When a stone jams in a rubber track, a stack of disc springs lets the front wheel retreat. The lug is the fixed seat behind those springs. Heights are from the side beam's top, lengths from the rear end of the spring stack.

- Springs: 70 mm outside, 35.5 mm bore, axis 37.5 mm up. The first disc stands on its outer rim.
- A 35 mm plunger passes through the springs and must slide freely through the lug, with room for 2 mm of play.
- Behind the lug, a 6 mm washer on the plunger rests against it. After 25 mm of retreat the washer has to meet a post that stands 56 mm back.
- The beam is steel tube, 60 mm wide, with 6 mm walls.
- Greatest spring force: 24 kN, rearward.
- Wet and muddy; 100 a year.

The post, the washer and the stroke settle the thickness: 56 − 25 − 6 = 25 mm.

The spring pushes 37.5 mm above the beam, so the foot sees 24 kN × 37.5 mm = 0.9 kN m. A foot 50 mm wide and 25 mm thick has a modulus of 5,200 mm³, which gives about 173 MPa. S355 carries that and welds to the beam.

The head is a 74 mm circle, so the first disc's 70 mm rim is supported all round once the lug is welded. The rim's lowest 3.5 mm lies over the bevel at the foot, so there the weld has to fill the bevel and be flush with the face. Straight flanks run from the circle, at a tangent, to the foot. The 37 mm hole gives the plunger its 2 mm of play.

The force opens the weld on the spring side. That edge of the foot has a 6 mm bevel, so the weld goes into the plate and can be dressed flush where the springs lie.

The outline is laser-cut and the bevel is milled.

The model, in CadQuery:

```python
"""Tension lug. The recoil spring's rear seat. It is welded all round its foot; the front seam fills the bevel, and is dressed flush under the spring.
The origin is on the springs' axis, at the lug's rear face, with y up and z forward: the beam's top is at y = -37.5, and the springs begin at z = 25.
IDLER_Z and BEAM_Z are heights from the floor; the idler is the front wheel."""

import math
import cadquery as cq

IDLER_Z = 275
HEAVY = 25
BEAM_H = 80
BEAM_Z = 205
BEAM_TOP = BEAM_Z + BEAM_H / 2
ROD_RISE = 7.5  # above the idler's axis, so that the recoil spring clears the beam
ROD_Z = IDLER_Z + ROD_RISE
PLUNGER_D = 35
TENSION_LUG_W, TENSION_LUG_D, TENSION_LUG_HOLE, TENSION_LUG_BEVEL = 50, 74, PLUNGER_D + 2, 6  # foot; seat of the spring; way for the plunger; weld bevel


def polar(radius, degrees):
    return radius * math.cos(math.radians(degrees)), radius * math.sin(math.radians(degrees))


seat, foot = TENSION_LUG_D / 2, (TENSION_LUG_W / 2, BEAM_TOP - ROD_Z)
shoulder = polar(seat, math.degrees(math.atan2(foot[1], foot[0]) + math.acos(seat / math.hypot(*foot))))

lug = (
    cq.Workplane("XY")
    .moveTo(-foot[0], foot[1])
    .lineTo(*foot)
    .lineTo(*shoulder)
    .threePointArc((0, seat), (-shoulder[0], shoulder[1]))
    .close()
    .moveTo(0, 0)
    .circle(TENSION_LUG_HOLE / 2)
    .extrude(HEAVY)
    .faces("<Y")
    .edges(">Z")
    .chamfer(TENSION_LUG_BEVEL)
)

result = lug
```
